- Keeps a belt pulley at its height above a ball bearing on a standing post, and stops the belt from running off downward. It sits in the elbow of a robot arm.
- Datum: the bearing's top face, on the post's axis; sizes in mm.
- Post: 15 across. A nut above the pulley presses the whole stack together.
- Bearing: inner ring 17.9 outside; the outer ring turns.
- Pulley: underside at +4.5. The belt on it is 30.2 across its back, with its lower edge at +5.0.
- The link turns round the post. Six screw heads, 5.5 across on a 34 circle, sweep past and reach up to +3.0.
- Clean room air.
- 600 a year, two in each robot.

Spacer and belt flange are one turned piece, because there is little height for either. The hub is 4.5 long and 17.9 across, so it presses only on the bearing's inner ring. Its bore of 15.04 slides on the post, with a chamfer at the lower end to lead it on.

The flange is 33 across and stands 1.4 beyond the belt's back, enough to catch the belt's edge. At that width it overlaps the circle of the passing screw heads. They reach +3.0 and the pulley starts at +4.5, so a flange 1.0 thick at the top of the hub runs 0.5 above them. One 1.5 thick would touch.

The hub's wall is only 1.4 and carries the nut's full pressure. Stainless 304 yields sooner than aluminium 6061-T6, at about 205 MPa against 275, but the hub's chamfered foot keeps 50 mm² and so takes about 10 kN from the nut. 304 is also harder and nearly three times as stiff, and needs no coating where the belt's edge rubs.

CAD program (FreeCAD, mm):

```python
"""Post spacer. The bearing's top face is at z = 4 (WELL_FLOOR), not at zero."""

import FreeCAD as App
import Part
from FreeCAD import Vector

SLIP = 0.04
LEAD_IN = 0.5  # chamfer on the bore
BALL_BEARINGS = {684: (4, 5.6, 9, 4), 6000: (10, 15.1, 26, 8), 6001: (12, 17.1, 28, 8), 6800: (10, 12.9, 19, 5), 6801: (12, 14.9, 21, 5), 6802: (15, 17.9, 24, 5)}  # bore, inner ring, outside, width
PULLEY_WIDTH = 10
POST_SEAT = 15
WELL_FLOOR = 4
SECOND_BELT_Z = 13.5
POST_FLANGE = 33


def rod(d, z0, z1):
    """Cylinder between two levels."""
    return Part.makeCylinder(d / 2, z1 - z0, Vector(0, 0, z0))


def lead_in(d, mouth):
    """Chamfers the mouth of a bore that runs up from it."""
    return Part.makeCone(d / 2 + LEAD_IN, d / 2, LEAD_IN, Vector(0, 0, mouth))


top = SECOND_BELT_Z - PULLEY_WIDTH / 2
spacer = rod(BALL_BEARINGS[6802][1], WELL_FLOOR, top)
spacer = spacer.fuse(rod(POST_FLANGE, top - 1, top)).removeSplitter()
spacer = spacer.cut(rod(POST_SEAT + SLIP, WELL_FLOOR, top))
spacer = spacer.cut(lead_in(POST_SEAT + SLIP, WELL_FLOOR))

result = spacer.removeSplitter()
Part.show(result)
```
